Users open a lap desk's drawer by its face, with no separate handle. The drawer behind is 150 mm wide and 32 mm high including its bottom, and the face is glued to its front end. The drawer runs between two frame stubs 152 mm apart. When it is shut, the back of the face stands 6 mm in front of the stubs. The desk's top passes 1 mm above the drawer's rim and reaches 15 mm beyond the back of the face, which should stay under it. A magnet holds the drawer shut with about 9 N. Fingers, sleeves and bedding brush against the face. The yearly quantity is 30,000.

The 6 mm gap in front of the stubs is the handle, provided the face reaches out over it. I make the face 170 mm long, so a 10 mm lip stands beyond the drawer at each end. Fingertips go behind the lips and pull against the 9 N magnet.

The height is 32 mm, level with the drawer's bottom and rim, so the face keeps the same 1 mm under the desk's top.

It is routed from planed bamboo strip 7 mm thick, down to 6 mm around a raised field. The corners are rounded to 4 mm and the front edges to 3 mm, because hands and bedding rub there. Two more edges get the same rubbing and, left square, can splinter: the front rim of the field, which stands foremost, and the back edges of the lips, where the fingertips pull. Both are rounded to 0.5 mm. The back is rounded all the way round, which leaves a 0.5 mm groove at the glue joint along the drawer's rim and bottom.

The field, 150 x 16 mm, stands 1 mm proud, centred 4.5 mm below the middle. With it the face is 7 mm deep and ends 8 mm inside the edge of the desk's top, out of the way when the desk is carried.

CAD program (OpenSCAD, mm):

```openscad
// Drawer face.

$fn = 96;

bottom_t = 3;
side_h = 29;            // walls and face rise to 1 mm under the top, which closes the drawer
face_l = 170;
face_t = 6;
face_r = 4;
face_ease = 3;
field_l = 150;
field_h = 16;
field_t = 1;
field_y = -4.5;
rub_ease = 0.5;         // keeps the field's rim and the back edges from splintering
face_h = bottom_t + side_h;

function arc(x, y, r, from, to) =
    [for (a = [from : 360 / $fn : to]) [x + r * cos(a), y + r * sin(a)]];

// Upright post with rounded rims; bottom_ease = 0 leaves the lower rim sharp.
module corner_post(r, t, top_ease, bottom_ease) {
    rotate_extrude()
        polygon(concat(
            [[0, 0]],
            bottom_ease > 0
                ? arc(r - bottom_ease, bottom_ease, bottom_ease, -90, 0)
                : [[r, 0]],
            arc(r - top_ease, t - top_ease, top_ease, 0, 90),
            [[0, t]]
        ));
}

module eased_plate(l, h, t, r, top_ease, bottom_ease = 0) {
    hull()
        for (x = [-1, 1], y = [-1, 1])
            translate([x * (l / 2 - r), y * (h / 2 - r), 0])
                corner_post(r, t, top_ease, bottom_ease);
}

module face_field() {
    translate([0, field_y, 0])
        eased_plate(field_l, field_h, face_t + field_t, field_t, rub_ease);
}

module face() {
    union() {
        eased_plate(face_l, face_h, face_t, face_r, face_ease, rub_ease);
        face_field();
    }
}

face();
```
